A pool cleaner steers by letting its front axle swing from 0 to 10° about an upright pivot. This part holds the axle on the pivot and feels for an adjustable stop.

Origin on the pivot axis, y along the axle, z from the pool floor.

- Pivot: a fixed post with its top at z 68.4, 12.3 across outside there and 12.5 at z 60. Its bore narrows from 8.2 at the top to 7.4 at z 25.
- Axle: 8 mm, at z 75. A cap 10 long holds it down at y 16, with 3.5 thread-forming screws at x ±10.2.
- A roller on the axle carries the nose's weight; at y −44 to −36 stay below z 69.
- Stop: the edge of a 3 mm plate, z 57 to 60, met at y −90 by a 4 mm round. Nothing else may go below z 60 there.
- Normal stop force 1.4 N. A knock may swing the axle to 10° at any setting.
- Fore-and-aft pull 9 N.
- Under water, no grease. 15,000 a year.

The hard case is the knock. With the stop set at 0°, a swing to 10° moves the contact point by 90 × sin 10° = 15.6 mm. A rigid arm would break itself or the stop, so the arm is a leaf spring. It tapers from 3.7 to 2.1 mm over 70 mm. It is of acetal, which also runs wet without grease.

The leaf also gives in normal use. With acetal at 2600 MPa, the stop force of 1.4 N bends it about 2.8 mm. With a finger in line with the pivot, the axle would rest 2.8 ÷ 90 = 1.8° past its setting, and wouldn't run straight at 0°. So the leaf slants and its finger stands 2.8 mm nearer the stop, which lies toward −x; the stop force then bends it back into line. The knock bends the leaf 15.6 + 2.8 = 18.4 mm and strains it by at most about 1.5 × 3.7 × 18.4 ÷ 70² = 2.1%, which acetal stands.

Left at 0°, the stop keeps the leaf bent, and acetal can lose half its force that way within weeks. The axle would then rest 1.4 ÷ 90 = 0.9° past 0°. So the user's manual must ask for the stop to be put back to 10° after use, with the axle straight, which frees the leaf.

The leaf is 7.9 mm deep, from z 60.6 to 68.5, so it passes between the stop plate and the roller. At its end a 4 mm finger reaches down to z 57.

The pivot pin tapers from 7.8 to 7.5 mm and is 15 mm long, with about 0.4 mm of play in the post. It is cored to keep its wall near 2 mm. The axle lies in half-round seats on two ribs, which stop 0.3 mm below its centre so that the cap clamps it. Everything draws vertically, so the mould has no slides.

The part in CadQuery (millimetres):

```python
"""Axle carrier."""

import cadquery as cq

AXLE_Z = 75
AXLE_D = 8
FINGER_ARM = 90
FINGER_D = 4
FINGER_X = -2.8  # toward the stop, whose normal force bends the leaf back to x = 0
CARRIER_Z = 68.5
STRAP_Y = 16
STRAP_X = 10.2
TAB_Z = 57
PILOT = {2.9: 2.3, 3.5: 2.75, 3.9: 3.05}
STRAPS = [(-STRAP_X, STRAP_Y), (STRAP_X, STRAP_Y)]


def boss(places, w0, w1, d0, d1):
    """A round boss or hole at each place, from d0 across at w0 to d1 at w1."""
    cone = cq.Solid.makeCone(d0 / 2, d1 / 2, w1 - w0, pnt=cq.Vector(0, 0, w0))
    return cq.Workplane("XY").pushPoints(places).eachpoint(cone)


def leaf_outline(grow):
    """The corners of the leaf, grown outward by grow."""
    return [
        (-1.85 - grow, -8 + grow),
        (-1.85 - grow, -20),
        (FINGER_X - 1.05 - grow, -FINGER_ARM - grow),
        (FINGER_X + 1.05 + grow, -FINGER_ARM - grow),
        (1.85 + grow, -20),
        (1.85 + grow, -8 + grow),
    ]


# about its pivot
carrier = (
    cq.Workplane("XY", origin=(0, 0, CARRIER_Z))
    .polyline([
        (-7, -20), (7, -20), (7, STRAP_Y - 9), (14, STRAP_Y - 5),
        (14, STRAP_Y + 5), (-14, STRAP_Y + 5), (-14, STRAP_Y - 5), (-7, STRAP_Y - 9),
    ])
    .close()
    .extrude(AXLE_Z - 4 - CARRIER_Z)
    .edges("|Z and <Y").fillet(2)
    .edges("|Z and (<X or >X)").fillet(3)
)

# a leaf: knocked, it gives until the axle meets the body's own stops at 10 degrees
leaf = (
    cq.Workplane("XY", origin=(0, 0, TAB_Z + 3.6))
    .polyline(leaf_outline(-0.08)).close()
    .workplane(offset=CARRIER_Z - TAB_Z - 3.6)
    .polyline(leaf_outline(0.08)).close()
    .loft(ruled=True)
)
carrier = carrier.union(leaf)

for y, wide in ((-17, 13), (STRAP_Y, 2 * STRAP_X)):
    rib = (
        cq.Workplane("XY", origin=(0, y, CARRIER_Z + 1))
        .rect(wide + 0.12, 2.6 + 0.12)
        .workplane(offset=AXLE_Z - 0.3 - CARRIER_Z - 1)
        .rect(wide, 2.6)
        .loft(ruled=True)
    )
    carrier = carrier.union(rib)

pilots = (
    cq.Workplane("XY", origin=(0, 0, CARRIER_Z - 4))
    .pushPoints(STRAPS)
    .circle(PILOT[3.5] / 2)
    .extrude(AXLE_Z - CARRIER_Z + 4)
)
axle = cq.Workplane("XZ", origin=(0, 0, AXLE_Z)).circle(AXLE_D / 2).extrude(80, both=True)

result = (
    carrier
    .union(boss(STRAPS, CARRIER_Z + 1, AXLE_Z - 0.3, 7.2, 7))
    .union(boss(STRAPS, CARRIER_Z - 4, CARRIER_Z, 6.9, 7))
    .union(boss([(0, 0)], CARRIER_Z - 15, CARRIER_Z, 7.5, 7.8))
    .union(boss([(FINGER_X, -FINGER_ARM)], TAB_Z, CARRIER_Z, FINGER_D - 0.05, FINGER_D + 0.2))
    .cut(boss([(0, 0)], CARRIER_Z - 13, AXLE_Z, 3.4, 3.8))
    .cut(pilots)
    .cut(axle)
)
```
